A drone motor's shaft is held in its bearings by a part at its lower end, which presses on the last inner ring with 2 kN. That ring has a 10 mm bore and is 13.8 mm across; the shaft ends 0.5 mm inside its face and has an M4 thread in its centre. Only 3 mm lie between the ring's face and the plane on which the motor is mounted, nothing may stand out beyond that plane, and a fixed collar with a 16 mm bore surrounds the space. The part turns with the shaft at up to 4,200 rpm; 960 are needed a year.

With 3 mm of height, the part and its screw head must share the same space. It is a plain disc, 3 mm thick, countersunk for an M4 screw whose head ends flush with the mounting plane.

At 13 mm across, it ends 0.4 mm inside the inner ring's edge, and so stays clear of the seal beside it. To the fixed collar it leaves 1.5 mm all round. Because the shaft ends 0.5 mm short, the disc bears on the ring alone and the screw's whole pull becomes clamping force.

Just outside the countersink, 2 kN shears a ring 9 mm across and 3 mm thick, which is 24 MPa. The contact on the bearing carries about 37 MPa. I take 7075-T6, since the countersink leaves less than 1 mm under the screw's head.

It is faced, drilled and parted from drawn bar, then countersunk in a jig.

CAD program (build123d, mm):

```python
"""Shaft cap. Bears on the lower inner ring alone, at z = 0; z runs down from there to the mounting plane. The shaft ends short of it. Its screw is set with threadlocker."""

from build123d import *

SPACER_D = 13
SHAFT_CAP_T = 3
CLEAR = {2.5: 2.7, 3: 3.4, 4: 4.5, 5: 5.5}
SUNK_HEAD = {3: (6.72, 2), 4: (8.96, 2.5)}  # diameter, key
UP = (Align.CENTER, Align.CENTER, Align.MIN)

with BuildPart() as piece:
    Cylinder(SPACER_D / 2, SHAFT_CAP_T, align=UP)
    with Locations((0, 0, SHAFT_CAP_T)):
        CounterSinkHole(CLEAR[4] / 2, SUNK_HEAD[4][0] / 2, counter_sink_angle=90)

result = piece.part
```
